A 10 kg battery, 340 x 235 mm and fixed by four M6 screws on a 364 x 150 pattern, hangs under a delivery vehicle on this part, and is lowered with it for exchange. Two 25.4 mm frame tubes cross the vehicle 160 mm ahead of and behind the battery's middle; each has M6 threads at −280, 0 and 280 mm across, whose rims stand 1.5 mm below the tube and whose positions scatter by about a millimetre. Jolts double the battery's weight, driving and braking push and pull one tube against the other with up to 1400 N, and spray comes from all sides.

The part is a shallow tray of 1.9 mm 5052 sheet, laser cut and folded. Bare 5052 stands the spray, and passes the battery's heat on without a coat in between.

Under double weight each pair of battery screws pulls with 98 N, 85 mm from the nearest tube's screws: 8.3 N·m on a 610 mm wide sheet is 23 MPa. The same flat sheet ties the two tubes together, and 1400 N is less than 500 N for each of a tube's three screws.

The sheet is 345 mm long, so it reaches under both tubes. The 25 mm flanges at its left and right ends stiffen it; they stop 12.7 mm short of the tubes, so the tray goes straight up between them. Screw holes are 8 mm for M6, which takes up the scatter. Clinch nuts in 8.7 mm holes take the battery's screws from above. Two 12 mm drains lie beside the battery, and the edges are brushed for the hands that lower it.

CAD program (build123d, mm):

```python
"""Belly tray."""

import math
from build123d import *

FRONT, REAR = ENDS = (-1, 1)
TRAY_T = 1.9
LOOSE = {5: 6.6, 6: 8, 8: 10}  # clearance holes against a pattern that is drilled in the welded frame
CLINCH_HOLE = 8.7  # M6
EDGE_BREAK = 0.25  # cut edges that hands meet are brushed, on pieces too large for the tumbler
TUBE = 25.4
BAY_Y = 160
BELLY_X = 315
BELLY_SCREWS_X = (-280, 0, 280)
BELLY_FLANGE = 25
BATTERY_SCREWS = (364, 150)
DOWN = (Align.CENTER, Align.CENTER, Align.MAX)


def outline(points):
    """A face through the corners (x, y), or (x, y, radius) where one is rounded."""
    spots, runs = [Vector(p[0], p[1]) for p in points], []
    for k, point in enumerate(points):
        here, radius = spots[k], point[2] if len(point) > 2 else 0
        back, on = (spots[k - 1] - here).normalized(), (spots[(k + 1) % len(spots)] - here).normalized()
        half = math.radians(back.get_angle(on)) / 2
        reach = radius / math.tan(half) if radius else 0
        runs.append((here + back * reach, here + (back + on).normalized() * (radius / math.sin(half) - radius) if radius else None, here + on * reach))
    edges = []
    for (start, crown, end), following in zip(runs, runs[1:] + runs[:1]):
        if crown is not None:
            edges.append(Edge.make_three_point_arc(start, crown, end))
        if (following[0] - end).length > 1e-6:
            edges.append(Edge.make_line(end, following[0]))
    face = Face(Wire(edges))
    return face if face.normal_at().Z > 0 else -face


def folded(points, t):
    """Section of a folded sheet: one face runs through points, the metal lies on its left, and the inner radius is t unless a point names one."""
    spots = [Vector(p[0], p[1]) for p in points]
    ways = [(b - a).normalized() for a, b in zip(spots, spots[1:])]
    near, far = [], []
    for k, spot in enumerate(spots):
        before, after = ways[max(k - 1, 0)], ways[min(k, len(ways) - 1)]
        across = spot + Vector(-before.Y - after.Y, before.X + after.X) * (t / (1 + before.dot(after)))
        inner, turn = points[k][2] if len(points[k]) > 2 else t, before.cross(after).Z
        radii = (0, 0) if abs(turn) < 1e-9 else (inner + t, inner) if turn > 0 else (inner, inner + t)
        near.append((spot.X, spot.Y, radii[0]))
        far.append((across.X, across.Y, radii[1]))
    return outline(near + far[::-1])


def cut_edges(panel):
    """Both edges of each cut in a sheet. Round holes are left out; fasteners fill all but the drains."""
    sides = {}
    for face in panel.faces():
        for edge in face.edges():
            sides.setdefault(edge, []).append(face)
    smooth = {edge for edge, faces in sides.items() if faces[0].normal_at(edge @ 0.5).dot(faces[-1].normal_at(edge @ 0.5)) > 0.999}
    skins = list(panel.faces().sort_by(SortBy.AREA)[-2:])
    for face in skins:  # on round the bends
        skins += {other for edge in face.edges() if edge in smooth for other in sides[edge]} - set(skins)
    return [edge for edge, faces in sides.items() if edge not in smooth and not edge.is_closed and any(face in skins for face in faces)]


def belly_tray_blank():
    """Hangs under the battery bay; its top face is z = 0."""
    with BuildPart() as tray:
        extrude(Plane.XZ * folded([(BELLY_X, BELLY_FLANGE), (BELLY_X, 0), (-BELLY_X, 0), (-BELLY_X, BELLY_FLANGE)], TRAY_T), BAY_Y - TUBE, both=True)
        with Locations((0, 0, 0)):
            Box(2 * (BELLY_X - 2 * TRAY_T) - 12, 2 * BAY_Y + TUBE, TRAY_T, align=DOWN)
        with Locations([(x, end * BAY_Y) for x in BELLY_SCREWS_X for end in ENDS]):
            Hole(LOOSE[6] / 2)
        with GridLocations(*BATTERY_SCREWS, 2, 2):
            Hole(CLINCH_HOLE / 2)
        with GridLocations(2 * BELLY_X - 140, 0, 2, 1):
            Hole(6)  # drains
    return tray.part


blank = belly_tray_blank()

with BuildPart() as panel:
    add(blank)
    chamfer(cut_edges(panel.part), EDGE_BREAK)

result = panel.part
```
